- Tilts in a robot's forearm fork and holds the drive that turns the tool. 400 a year, in dust and spatter.
- Datum: where the axes cross. Z is the tilt axis, X points to the tool.
- Fork: faces at Z +36 and −37.5. Bearings 50 × 65 × 7 lie on both sides, from Z ±28 to ±35.
- Tilt gear: bolts on at Z −26.5 with six M3 on a 19 circle and an 11 mm pilot. Peak 43 N·m.
- Tool drive: seats at X 50 with a 54 mm spigot 17.5 long, and eight M3 on a 60 circle. A 51.3 mm ring follows back to X 26, then a 40 mm square motor back to X −28.
- Motor cables enter through the +Z bearing.
- Zero: with the wrist straight, a 4 mm pin comes through the fork's +Z side into the wrist's face, 37 from the tilt axis and 22° from X toward Y.
- End stop: a 20 mm cushioned bar parallel to Z, 61.1 behind the tilt axis. It must be met just past ±135°, with 1 kN.

The body is a short barrel with a nose, hollow for the motor. I cast it in A356, parted at the middle plane, with one core drawn in from the nose. Then the two bearing seats and the tool bore are machined.

The barrel has a radius of 43 mm, which leaves about 10 mm of metal round the 65 mm seats and clears the stop bar by more than 7. The core's room is 46 × 42, so the square motor has 3 and 1 mm on each side. That leaves 5.5 mm of wall for the gear's screws and 6 mm on the cable side, where a milled window lets the cables through to the motor.

The nose is about 69 across. At 135° the bar's centre stands 61.1 × sin 45° = 43.2 off the tool axis, so flats at 33 meet its 10 mm radius with 0.2 to spare. They are 16 long, and the bar touches them at X 43.

CAD program (build123d, mm):

```python
"""Wrist."""

import math
from dataclasses import dataclass
from functools import cache
from build123d import *

STOCK = 2
LEAD = 0.5
CAST_R = 3
PITCH = {3: 0.5, 4: 0.7, 5: 0.8, 6: 1, 8: 1.25, 10: 1.5}
GRIP = 0.02
FRICTION_SHIM = 0.1
ZERO = 4  # the pin or blade that sets an axis to its zero


def polar(r, angle, centre=(0, 0)):
    return centre[0] + r * math.cos(math.radians(angle)), centre[1] + r * math.sin(math.radians(angle))


def ring(d, count, start=0, centre=(0, 0)):
    return [polar(d / 2, start + 360 * k / count, centre) for k in range(count)]


def turned_by(points, angle, centre=(0, 0)):
    c, s = math.cos(math.radians(angle)), math.sin(math.radians(angle))
    return [(centre[0] + x * c - y * s, centre[1] + x * s + y * c, *rest) for x, y, *rest in points]


def rounded_box(x0, x1, y0, y1, r):
    return [(x1 - r, y0 + r, r), (x1 - r, y1 - r, r), (x0 + r, y1 - r, r), (x0 + r, y0 + r, r)]


def grown(circles, by):
    return [(x, y, r + by) for x, y, r in circles]


@dataclass(frozen=True)
class CupSet:
    """Strain wave component set: the circular spline stands on z = 0, the cup hangs below it."""
    size: int
    ratio: int
    rated: float
    peak: int
    grams: int
    od: float
    width: float
    pcd: float
    count: int
    cup: float
    teeth_d: float
    boss_d: float
    boss_t: float
    boss_pcd: float
    hub_d: float
    hub: float


C17 = CupSet(17, 80, 22, 43, 150, 60, 6.5, 54, 12, 21.4, 43.2, 27.2, 3.6, 19, 18.8, -4.6)
CUP_BORE, CUP_SCREWS = 11, 6


@dataclass(frozen=True)
class Motor:
    """AC servo motor: flange face on z = 0, shaft up; stator, brake and encoder follow each other downward."""
    watts: int
    torque: float
    grams: int
    square: float
    pilot: float
    pcd: float
    screw: int
    shaft_d: float
    shaft: float
    stator: float
    brake: float
    encoder: float
    key: tuple  # DIN 6885 A: width and height, length, and its middle above the flange; servos come with a 3 mm key in an 8 mm shaft

    @property
    def length(self):
        return self.stator + self.brake + self.encoder

    @property
    def holes(self):
        return ring(self.pcd, 4 if self.square == 60 else 2, 45)

    @property
    def flange(self):
        return self.square / 10 + 1

    def socket(self, k):
        """The middle of the power (k = 0) or encoder (k = 1) plug, beside the encoder."""
        return self.square / 2 - 6.5, (k - 0.5) * 12, 7 - self.length


M50 = Motor(50, 0.16, 350, 40, 30, 46, 3, 8, 14.5, 38, 0, 16, (3, 8, 9.8))
BEARING_6810 = (50, 65, 7)
J5_SEAT = 48
WR_FLAT = 33
WR_FLAT_LENGTH = 16
J5_ZERO = polar(37, 22)  # with the wrist straight, a pin passes through the fork's +Z side into a blind hole here
WR_R, WR_HALF, WR_NOSE, WR_FACE = 43, 35, 70, 50
WR_FLOOR = 27
J6_MOTOR, J6_ADAPTER, J6_BORE, J6_RING = 26, 9, 54, 51.5
J6_SPIGOT = 2.5
J6_SCREWS = ring(60, 8, 22.5)
ACROSS = {"X": Plane.YZ, "Y": Plane.ZX, "Z": Plane.XY}  # points across an axis are (y, z), (z, x) and (x, y)


def outline(circles, z=0, axis="Z"):
    """The face inside a list of circles."""
    if len(circles) == 1:
        return ACROSS[axis].offset(z) * Face(Wire.make_circle(circles[0][2], Plane((*circles[0][:2], 0))))
    pairs = list(zip(circles, [*circles[1:], circles[0]]))
    normals = [math.degrees(math.atan2(b[1] - a[1], b[0] - a[0]) - math.acos(max(-1, min(1, round((a[2] - b[2]) / math.dist(a[:2], b[:2]), 12))))) for a, b in pairs]
    edges = []
    for (a, b), before, after in zip(pairs, normals[-1:] + normals, normals):
        sweep = (after - before) % 360 - (360 if a[2] < 0 else 0)
        edges.append(Edge.make_three_point_arc(*(polar(a[2], before + sweep * k / 2, a) for k in range(3))))
        if math.dist(polar(a[2], after, a), polar(b[2], after, b)) > 1e-3:
            edges.append(Edge.make_line(polar(a[2], after, a), polar(b[2], after, b)))
    return ACROSS[axis].offset(z) * Face(Wire(edges))


def prism(circles, z0, z1, draft=0, axis="Z"):
    """An outline drawn from z0 to z1; it narrows on the way by the draft angle."""
    if not draft:
        return Solid.extrude(outline(circles, z0, axis), ACROSS[axis].z_dir * (z1 - z0))
    end = grown(circles, -abs(z1 - z0) * math.tan(math.radians(draft)))
    return Solid.make_loft([outline(circles, z0, axis).outer_wire(), outline(end, z1, axis).outer_wire()], ruled=True)


def hollow_prism(circles, z0, z1, draft=0, axis="Z", both=False):
    """A prism for a cast hollow: its edge at z1, or both its edges, have the foundry's fillet."""
    solid, along = prism(circles, z0, z1, draft, axis), ACROSS[axis].z_dir
    return solid.fillet(CAST_R, [e for e in solid.edges() if any(all(abs(Vector(v).dot(along) - z) < 1e-3 for v in e.vertices()) for z in (z1, z0)[:1 + both])])


def disc(d, at=(0, 0)):
    return [(*at, d / 2)]


def rod(d, z0, z1, at=(0, 0), axis="Z", d1=None):
    """A cylinder from z0 to z1, or a cone that ends at d1."""
    plane = Plane(ACROSS[axis].from_local_coords((*at, z0)), x_dir=ACROSS[axis].x_dir, z_dir=ACROSS[axis].z_dir * math.copysign(1, z1 - z0))
    return Solid.make_cylinder(d / 2, abs(z1 - z0), plane) if d1 is None else Solid.make_cone(d / 2, d1 / 2, abs(z1 - z0), plane)


def chamfered(profile):
    """The corners (r, z) of a half section; a third number is the chamfer at that corner."""
    points = []
    for before, (r, z, *size), after in zip(profile[-1:] + profile, profile, profile[1:] + profile[:1]):
        for other in (before, after) if size else ():
            k = size[0] / math.dist(other[:2], (r, z))
            points.append((r + (other[0] - r) * k, z + (other[1] - z) * k))
        points += [] if size else [(r, z)]
    return points


def section(profile):
    return Face(Wire.make_polygon([(r, 0, z) for r, z in chamfered(profile)]))


def on(axis, level, points, way=1):
    """Places at points across an axis, with their z along it (way = 1) or against it."""
    return [ACROSS[axis].location * Location((x, y, level), (0 if way > 0 else 180, 0, 0)) for x, y in points]


@dataclass(frozen=True)
class Feature:
    name: str
    axis: str
    top: float
    end: float

    @property
    def way(self):
        return 1 if self.top > self.end else -1


@dataclass(frozen=True)
class Facing(Feature):
    """A flat face over the area; an island (x, y, r) stays standing, as a spigot or a boss."""
    area: list
    island: tuple = None
    tip: float = None  # where a spigot ends in a lead-in

    def solids(self):
        layer = prism(self.area, self.top, self.end, axis=self.axis)
        if self.island:
            d, at = 2 * self.island[2], self.island[:2]
            keep = rod(d, self.end, self.top if self.tip is None else self.tip - self.way * LEAD, at, self.axis)
            if self.tip is not None:
                keep = keep.fuse(rod(d, self.tip - self.way * LEAD, self.tip, at, self.axis, d - 2 * LEAD))
            layer = layer.cut(keep)
        return layer.solids()


@dataclass(frozen=True)
class Pocket(Feature):
    circles: list

    def solids(self):
        return [prism(self.circles, self.top, self.end, axis=self.axis)]


@dataclass(frozen=True)
class Bore(Feature):
    """A round seat; one with a lead-in at mouth is H7, unless it is only a way for cables."""
    d: float
    at: tuple = (0, 0)
    mouth: float = None
    cables: bool = False

    @property
    def fits(self):
        return self.mouth is not None and not self.cables

    def solids(self):
        parts = [rod(self.d, self.top, self.end, self.at, self.axis)]
        if self.mouth is not None:
            parts.append(rod(self.d + 2 * LEAD + 1, self.mouth + self.way * 0.5, self.mouth - self.way * LEAD, self.at, self.axis, self.d))
        return parts


@dataclass(frozen=True)
class Holes(Feature):
    """kind: drill, ream or tap. A blind hole is drilled a little deeper than end; sink is (diameter, floor), or a countersink's diameter alone."""
    d: float
    points: list
    kind: str = "drill"
    blind: bool = False
    sink: tuple = None

    @property
    def drill(self):
        return round(self.d - {"drill": 0, "ream": 0.2, "tap": PITCH.get(self.d)}[self.kind], 1)

    @property
    def drilled_to(self):
        return self.end - self.way * self.blind * {"drill": 0, "ream": 1, "tap": 3 * PITCH.get(self.d, 0)}[self.kind]

    def solids(self):
        down = lambda z: abs(self.top - z)
        profile = [(self.d / 2, 0), (self.d / 2, down(self.end))]
        if self.drilled_to != self.end:
            profile += [(self.drill / 2, down(self.end)), (self.drill / 2, down(self.drilled_to))]
        profile.append((0, down(self.drilled_to) + self.blind * self.drill / 2 / math.tan(math.radians(70))))
        if self.sink and len(self.sink) == 2:
            profile[:1] = [(self.sink[0] / 2, 0), (self.sink[0] / 2, down(self.sink[1])), (self.d / 2, down(self.sink[1]))]
        elif self.sink:
            profile[:1] = [(self.sink[0] / 2, 0), (self.d / 2, (self.sink[0] - self.d) / 2)]
        hole = Solid.revolve(section([(0, 0), *profile]), 360, Axis.Z)
        return [place * hole for place in on(self.axis, self.top, self.points, -self.way)]


def tapped(name, axis, top, end, size, points, blind=True):
    return Holes(name, axis, top, end, size, points, "tap", blind)


@dataclass(frozen=True)
class FlankHoles:
    """Threads in a round flank, drilled in a jig; a spot is (radius, bearing, z) about the centre."""
    size: int
    depth: float
    spots: list
    centre: tuple = (0, 0)

    @property
    def places(self):
        return [Location((*self.centre[:2], 0), angle) * on("X", r, [(0, z)])[0] for r, angle, z in self.spots]

    @property
    def hole(self):
        return tapped("flank", "Z", 1, -self.depth, self.size, [(0, 0)])

    def solids(self):
        return [place * self.hole.solids()[0] for place in self.places]


def machine(features):
    """Cuts the features from the part that is being built: faces, pockets and bores first, then the holes."""
    for holes in (False, True):
        if tools := [tool for feature in features if isinstance(feature, Holes) == holes for tool in feature.solids()]:
            add(tools, mode=Mode.SUBTRACT)


ALL_OVER = rounded_box(-200, 400, -200, 400, 10)


def bearing_seat(face, bearing, way=1):
    _, outer, width = bearing
    return Bore("bearing seat", "Z", way * (face + 2), way * (face - width), outer - GRIP, mouth=way * face)


def zero_hole(top, end, point, blind=False):
    return Holes("zero pin", "Z", top, end, ZERO, [point], "ream", blind)


WR_ROOM, J5_FLOOR = rounded_box(-23, 23, -21, 21, 5), J5_SEAT - C17.cup - FRICTION_SHIM


@cache
def wrist_rough():
    with BuildPart() as rough:
        for side in (1, -1):
            add(prism(disc(2 * WR_R + 1), 0, side * (WR_HALF + STOCK), 1))
        revolve(Face(Wire.make_polygon([(0, 0), (WR_FACE + STOCK + 1, 0), (WR_FACE + STOCK, WR_NOSE / 2 - 0.3), (0, WR_NOSE / 2 - 0.3)])), Axis.X)
    return rough.part


@cache
def wrist_core():
    return hollow_prism(WR_ROOM, WR_FACE + STOCK + 1, J6_MOTOR - M50.length - 2, axis="X")


WRIST_CUTS = [
    Facing("idle face", "Z", WR_HALF + STOCK + 1, WR_HALF, ALL_OVER),
    bearing_seat(WR_HALF, BEARING_6810),
    Bore("cable way", "Z", WR_HALF - BEARING_6810[2], WR_FLOOR, BEARING_6810[1] - 4),
    Pocket("way to the plugs", "Z", WR_FLOOR, 20, rounded_box(-26, -5, -16, 16, 6.5)),
    tapped("tie post", "Z", WR_FLOOR, 20, 4, [(0, 0)], False),
    zero_hole(WR_HALF, WR_HALF - 5, J5_ZERO, True),
    Facing("drive face", "Z", -WR_HALF - STOCK - 1, -WR_HALF, ALL_OVER),
    bearing_seat(WR_HALF, BEARING_6810, -1),
    Bore("flexspline seat", "Z", BEARING_6810[2] - WR_HALF, -J5_FLOOR, BEARING_6810[1] - 4),
    Holes("flexspline pilot", "Z", -J5_FLOOR, -20, CUP_BORE, [(0, 0)], "ream"),
    tapped("flexspline screws", "Z", -J5_FLOOR, -20, 3, ring(C17.boss_pcd, CUP_SCREWS), False),
    Facing("front face", "X", WR_FACE + STOCK + 2, WR_FACE, ALL_OVER),
    *(Pocket("stop flat", "X", WR_FACE, WR_FACE - WR_FLAT_LENGTH, turned_by(rounded_box(WR_FLAT, WR_FLAT + 22, -25, 25, 10.5), angle)) for angle in (0, 180)),
    Bore("J6 bore", "X", WR_FACE, J6_MOTOR + J6_ADAPTER - J6_SPIGOT - 0.3, J6_BORE, mouth=WR_FACE),
    Bore("room for the motor ring", "X", J6_MOTOR + J6_ADAPTER, J6_MOTOR - 1, J6_RING),
    tapped("J6 screws", "X", WR_FACE, WR_FACE - 9, 3, J6_SCREWS),
]
WRIST_PLUG = FlankHoles(5, 6.5, [(WR_R, 93, 21)])  # plugged thread for a hose guide


def at(link, z, points=((0, 0),), way=1, axis="Z"):
    return [link * place for place in on(axis, z, points, way)]


with BuildPart() as wrist:
    add(wrist_rough())
    add(wrist_core(), mode=Mode.SUBTRACT)
    machine([*WRIST_CUTS, WRIST_PLUG])

result = wrist.part
```
